In a load bank's cable bay, a 2 mm steel bracket stands on one edge only. This part ties its free edge to the frame of the bay's door and shuts that side of the bay. Datum: the bracket's free edge, and the middle of this part's height.
- The door frame's rear face and the bracket's rear face are parallel, 116.5 mm apart.
- Tapping screws of 4.8 mm join it to both, 9 mm in from the free edge, at heights ±155 mm. The frame has upright slots; the bracket has pilot holes.
- The frame is welded and may be 2 mm out of place.
- Ends of two 4.2 mm screws stick out 8 mm behind the bracket, 8 mm in from the edge, at heights 80 and 120 mm.
- The bay is 382 mm high. Leave no gap of 12 mm.
- Tightening a terminal pushes the edge up or down with about 240 N.
- 200 a year.

The force runs up and down along the bracket's edge, so a flat web between bracket and frame resists it best, loaded in its own plane. The same web shuts the bay.

The part is a channel of 2 mm galvanised steel, 370 mm high and 118.5 mm wide, laser cut and folded. One 22 mm leg lies against the frame's rear face. The other hooks round the free edge and lies behind the bracket, with the web 3 mm outside that edge.

Tolerance is taken up in two directions. The leg on the bracket has slots of 9 x 5.5 mm, which by themselves let the brace move about 2 mm in or out. The frame's own slots allow for height, so the leg there has only 3.8 mm pilot holes.

Two more slots, 7 mm wide and open at the leg's edge, pass the screw ends behind the bracket, so the brace can be slid on after those screws are in. They reach 13.5 mm in from the leg's edge, which puts the centres of their round ends 1 mm past the screws. Centred on the screws, they would stop the brace after it had moved in by (7 - 4.2) / 2 = 1.4 mm. The frame's slots, 5.5 mm wide, add 0.35 mm, which would make 1.75 mm where the frame may need 2. The extra 1 mm lets the brace move in by 2.4 mm before it meets the screws, so the 9 mm slots set the limit: (9 - 4.8) / 2 = 2.1 mm, or 2.45 mm with the frame's play. After the first 1 mm the bracket's edge rides up the inside of the bend, whose radius is 2 mm. With the frame 2 mm out, the brace moves in by 2 - 0.35 = 1.65 mm on the bracket, and the edge lifts the leg by 2 - √(2² - 0.65²) = 0.11 mm, a gap that does no harm.

The model, in FreeCAD:

```python
"""Terminal brace. A channel from the bracket's free edge to the terminal door's frame, which shuts that side of the bay. Slots take up the weldment's tolerance.
The origin is the middle of the web's outer face, 5 mm outside the bracket's free edge; x points to the door frame, y up, and the legs reach toward -z."""

import FreeCAD as App
import Part
from FreeCAD import Vector

SKIN = 1.5
STOUT = 2
THICK = 3
CLEARANCE = {3: 3.2, 4: 4.5, 5: 5.5, 6: 7, 8: 9, 10: 10.5, 12: 13.5, 16: 17, 22: 22.5}
TAPPING_PILOT, TAPPING_L = {4.2: 3.3, 4.8: 3.8}, 13
LENGTH = 1200
HEIGHT = 1070
CASTOR_HEIGHT, PAD = 157, 6
MID = CASTOR_HEIGHT + PAD + HEIGHT / 2
REBATE = 24
BAR_PAST_STUD = 18
STUD_Y = {"L1": 560, "L2": 515, "L3": 470, "N": 425}
BARRIER_V = {"L1": -110, "L2": -165, "L3": -225, "N": -285}
BARRIER_GAP = 3
BARRIER_SCREW_X = 11
BARRIER_SCREW_PITCH = 40
TERMINAL_X = -460
BRACE_L, BRACE_LEG, BRACE_Y, BRACE_V, BRACE_PITCH, BRACE_END, BRACE_SLOT = 370, 22, 605, -210, 310, 8, 9
PAST_SCREW = 1  # from a barrier screw to the centre of its slot's round end, so that the brace can move in


def wall(x, y, v, turn):
    """An upright face; turn 0 looks toward -y, 90 toward +x."""
    return App.Placement(Vector(x, y, MID + v), App.Rotation(Vector(0, 0, 1), turn) * App.Rotation(Vector(1, 0, 0), 90))


def within(frame, places):
    return [frame.inverse() * place for place in places]


BRACE_X = (REBATE + SKIN - LENGTH / 2, TERMINAL_X + 2 * STOUT)
BRACE = wall(sum(BRACE_X) / 2, BRACE_Y, BRACE_V, 180)
BRACE_TO_FRAME, BRACE_TO_BRACKET = [[wall(x, BRACE_Y - BRACE_LEG + BRACE_END, BRACE_V + v, turn) for v in (-BRACE_PITCH / 2, BRACE_PITCH / 2)]
                                    for x, turn in ((BRACE_X[0] - SKIN, -90), (BRACE_X[1], 90))]
BARRIER = App.Placement(Vector(TERMINAL_X, STUD_Y["L1"] + BAR_PAST_STUD + BARRIER_GAP, MID + BARRIER_V["L1"]),
                        App.Rotation(Vector(0, 0, 1), 90))
BARRIER_HOLES = [App.Placement(Vector(BARRIER_SCREW_X, THICK, v), App.Rotation(Vector(1, 0, 0), -90))
                 for v in (-BARRIER_SCREW_PITCH / 2, BARRIER_SCREW_PITCH / 2)]


def rounded(width, top, radius):
    """A block from the legs' tips up to z = top, its two long upper edges rounded."""
    block = Part.makeBox(width, BRACE_L, BRACE_LEG + top, Vector(-width / 2, -BRACE_L / 2, -BRACE_LEG))
    edges = [e for e in block.Edges if abs(e.Length - BRACE_L) < 0.01 and abs(e.CenterOfMass.z - top) < 0.01]
    return block.makeFillet(radius, edges)


def slot(start, end, width, depth):
    """A slot along x, down from z = 0; start and end are the centres of its arcs."""
    r = width / 2
    a, b = Vector(start, -r, 0), Vector(end, -r, 0)
    c, d = Vector(end, r, 0), Vector(start, r, 0)
    outline = Part.Wire([
        Part.LineSegment(a, b).toShape(),
        Part.Arc(b, Vector(end + r, 0, 0), c).toShape(),
        Part.LineSegment(c, d).toShape(),
        Part.Arc(d, Vector(start - r, 0, 0), a).toShape(),
    ])
    return Part.Face(outline).extrude(Vector(0, 0, -depth))


# the channel; each inside radius is one thickness
width = BRACE_X[1] - BRACE_X[0]
piece = rounded(width, 0, 2 * STOUT).cut(rounded(width - 2 * STOUT, -STOUT, STOUT))

cuts = []
half = (BRACE_SLOT - CLEARANCE[5]) / 2
for place in within(BRACE, BRACE_TO_BRACKET):
    cuts.append(slot(-half, half, CLEARANCE[5], STOUT).transformed(place.toMatrix()))
for place in within(BRACE, [BARRIER * hole for hole in BARRIER_HOLES]):
    # passes the ends of the 4.2 mm screws behind the bracket
    cuts.append(slot(-2 * BRACE_END, PAST_SCREW, CLEARANCE[6], TAPPING_L).transformed(place.toMatrix()))
for place in within(BRACE, BRACE_TO_FRAME):
    pilot = Part.makeCylinder(TAPPING_PILOT[4.8] / 2, TAPPING_L, Vector(0, 0, 0), Vector(0, 0, -1))
    cuts.append(pilot.transformed(place.toMatrix()))

result = piece.cut(cuts)
Part.show(result)
```
